A relay coil of 2,400 turns of 0.16 mm enamelled wire needs a former that also holds its two terminals. It stands on a steel plate around a 6 mm core, whose 10 mm head has its underside 16.05 mm above the plate and clamps the former down. Measured from the core's axis, an upright wall stands 11.6 mm behind, and an 11 mm wide opening in the plate runs forward from 6.5 mm; the former must not turn. The terminals are flat tags, 2 by 0.46 mm, pointing forward 3 mm either side of the centre line and 0.25 mm below the plate's top face. The coil gives off 1.6 W in a closed case at 55 °C, the tags are soldered after fitting, and the yearly need is 200,000.

Glass-filled PBT stands the coil's heat and brief soldering at the tags. It is injection moulded, with side cores for the space between the cheeks.

The barrel is 8 mm across, leaving a wall of 0.8 to 0.9 mm around the 6.2 mm bore. The cheeks are 21.5 mm across, 0.85 mm clear of the wall behind. Between them 13.85 mm is left for wire. Wound out to 20.2 mm, the copper fills 48 of 84 mm², or 57%.

The body is 15.85 mm high. That leaves 0.2 mm under the core's head for four pips on top. Pips 0.2 mm high would only just touch the head and leave nothing to crush. They are therefore moulded 0.8 mm across and 0.4 mm high, and the head crushes them by 0.2 mm, so the clamp is tight in spite of small differences in length.

A lug, 10.9 mm wide, drops into the plate's opening and stops the former from turning. Its slots are 0.04 mm narrower than the tags and grip them for 3 mm. Two grooves in the lower cheek lead the wire's ends out beneath the turns.

CAD program (CadQuery, mm):

```python
"""Bobbin. The core's head clamps it, and the lug that carries the tags keys it in the plate's opening."""

import math

import cadquery as cq

LONG_DRAFT = 0.55
YOKE_T = 1.9
YOKE_Z = 3.4
HINGE_Z = 23
POLE_H = 1.5
BOBBIN_D, CHEEK_T, CHEEK_RIM, BOBBIN_BORE, BARREL_D = 21.5, 1, 0.9, 6.2, 8
CRUSH_D, CRUSH_H, CRUSHED_H = 0.8, 0.4, 0.2  # pips as moulded, and their height under the core's head
GROOVE_X, GROOVE_W, GROOVE_FLOOR, OUTLET_L, OUTLET_FLOOR = 0.9, 0.8, 0.7, 3.5, 0.2
LUG_W, LUG_REACH, LUG_L, LUG_T = 10.9, 12, 4.5, 2.3
TAG_X = 3
TAG_W = 2
TAG_T = 0.46
TAG_GRIP = 3
TAG_PRESS = 0.04
FOOT_TOP = YOKE_Z + YOKE_T
RESIDUAL = 0.15
CORE_L = HINGE_Z - RESIDUAL - POLE_H - FOOT_TOP
BOBBIN_H = CORE_L - CRUSHED_H
TAG_Z = CHEEK_RIM - LUG_T / 2

# The bore widens from the middle to both ends
bore_mouth = BOBBIN_BORE / 2 + BOBBIN_H / 2 * math.tan(math.radians(LONG_DRAFT))

bobbin = (
    cq.Workplane("XZ")
    .polyline([(bore_mouth, 0), (BOBBIN_D / 2, 0), (BOBBIN_D / 2, CHEEK_RIM), (BARREL_D / 2, CHEEK_T),
               (BARREL_D / 2, BOBBIN_H / 2), (BOBBIN_BORE / 2, BOBBIN_H / 2)])
    .close()
    .revolve(360, (0, 0, 0), (0, 1, 0))
    .mirror("XY", (0, 0, BOBBIN_H / 2), union=True)
)

pips = (
    cq.Workplane("XY", origin=(0, 0, BOBBIN_H))
    .polarArray(BARREL_D / 2, 45, 360, 4)
    .circle(CRUSH_D / 2)
    .extrude(CRUSH_H)
)
lug = (
    cq.Workplane("XY", origin=(0, LUG_L / 2 - LUG_REACH, CHEEK_RIM - LUG_T))
    .rect(LUG_W, LUG_L)
    .extrude(LUG_T)
    .edges("|Z")
    .fillet(0.5)
)
bobbin = bobbin.union(pips).union(lug)

lug_end = cq.Workplane("XZ", origin=(0, -LUG_REACH, 0))
tags = (
    lug_end.pushPoints([(-TAG_X, TAG_Z), (TAG_X, TAG_Z)])
    .rect(TAG_W - TAG_PRESS, TAG_T)
    .extrude(-TAG_GRIP)
)
bobbin = bobbin.cut(tags)

# The winding's start and finish leave in grooves, under the turns and the tape
for floor, length in ((GROOVE_FLOOR, LUG_REACH - BARREL_D / 2), (OUTLET_FLOOR, OUTLET_L)):
    grooves = (
        lug_end.pushPoints([(-GROOVE_X, floor + CHEEK_T / 2), (GROOVE_X, floor + CHEEK_T / 2)])
        .rect(GROOVE_W, CHEEK_T)
        .extrude(-length)
    )
    bobbin = bobbin.cut(grooves)

result = bobbin
```
